A robot's track sprocket is a toothed ring, 15.88 mm thick, with a disc on either side. We need one disc that fits both sides, 400 a year. Take the ring's face as datum and measure away from it, in mm.

The disc carries the track's inner face at a radius of 53, out to 32 from the datum. Starting 5 from the datum, it also guides the track's lugs, which are 12 high, taper from 25 wide at the track to 18 at the tip, and push sideways with up to 270 N on a side slope. On the inner side a 62 diameter shaft flange bears against the disc 7 from the datum, with a 52 diameter housing behind it; both must fit inside. On the outer side four M6 heads sit at the same place.

The screws are on a 50 circle, and a 19.96 spigot centres everything. The track pulls with up to 1250 N. Mud must find a way out.

The track needs support at both edges of this zone, not all the way across, so I turn a spool from 6061 bar. A 72 mm boss carries two rims of 106 mm diameter: one from 5 to 10 mm, whose inner face guides the lugs, and one from 25 to 32 mm. The open groove between them saves weight and gives mud somewhere to go. Eight 12 mm holes through both rims let it out sideways.

The boss is hollow, 66 mm inside, down to a 7 mm web. On one side of the ring that room takes the flange with 2 mm all round, on the other the screw heads. So one shape serves both places. The 20 mm bore centres it.

A lug tapers, so it touches the 5 mm rim just below the chamfer, and its 270 N acts about 16 mm outside the boss. Counting only the 22 mm of metal between two holes, it bends at some 47 MPa, well under the 240 MPa at which 6061-T6 yields. The rims' outer edges have 1 mm chamfers, so they don't cut the rubber.

The model, in build123d:

```python
"""Sprocket disc."""

from build123d import *

END_R = 53
WHEEL_GAP = 26
END_RIM = (WHEEL_GAP / 2, 40)  # the zone in which a disc carries the belt, from the middle of the ring
DRIVE_BEARING = (20, 42, 12, 27)  # 6004-2RS C3
RING_T = 15.88
SPROCKET_BOLT_R, SPROCKET_WEB, SPROCKET_BOSS, SPROCKET_RECESS = 25, 7, 72, 66
SPROCKET_HOLE, SPROCKET_HOLE_R, SPROCKET_HOLES = 12, 43.5, 8
SPROCKET_GUIDE, SPROCKET_RIM = 5, 7  # each disc carries the belt on two rims; the inner one guides the lugs
CLEAR = {3: 3.4, 4: 4.5, 5: 5.5, 6: 6.6, 8: 8.4}
UP = (Align.CENTER, Align.CENTER, Align.MIN)


def rounds(*steps):
    """Adds round steps (diameter, from z, to z) to the part in hand."""
    for d, low, high in steps:
        with Locations((0, 0, low)):
            Cylinder(d / 2, high - low, align=UP)


def bores(*steps):
    """Cuts round steps (diameter, from z, to z) out of the part in hand."""
    for d, low, high in steps:
        with Locations((0, 0, low)):
            Cylinder(d / 2, high - low, align=UP, mode=Mode.SUBTRACT)


def rims(part, *places):
    """The circular edges about z at each (diameter, z)."""
    circles = part.edges().filter_by(GeomType.CIRCLE)
    return [e for e in circles if any(abs(2 * e.radius - d) < 0.001 and (e.arc_center - Vector(0, 0, z)).length < 0.001 for d, z in places)]


DISC_BACK, DISC_FACE = (z - RING_T / 2 for z in END_RIM)
DISC_WAIST = (DISC_BACK + SPROCKET_GUIDE, DISC_FACE - SPROCKET_RIM)

with BuildPart() as disc:
    rounds((SPROCKET_BOSS, 0, DISC_FACE), (2 * END_R, DISC_BACK, DISC_WAIST[0]), (2 * END_R, DISC_WAIST[1], DISC_FACE))
    bores((DRIVE_BEARING[0], 0, DISC_FACE), (SPROCKET_RECESS, SPROCKET_WEB, DISC_FACE))
    chamfer(rims(disc, (2 * END_R, DISC_BACK), (2 * END_R, DISC_FACE)), 1)
    chamfer(rims(disc, *[(2 * END_R, z) for z in DISC_WAIST], (SPROCKET_BOSS, 0), (SPROCKET_RECESS, DISC_FACE), (DRIVE_BEARING[0], 0), (DRIVE_BEARING[0], SPROCKET_WEB)), 0.5)
    with PolarLocations(SPROCKET_BOLT_R, 4):
        Hole(CLEAR[6] / 2)
    with PolarLocations(SPROCKET_HOLE_R, SPROCKET_HOLES):
        Hole(SPROCKET_HOLE / 2)

result = disc.part
```
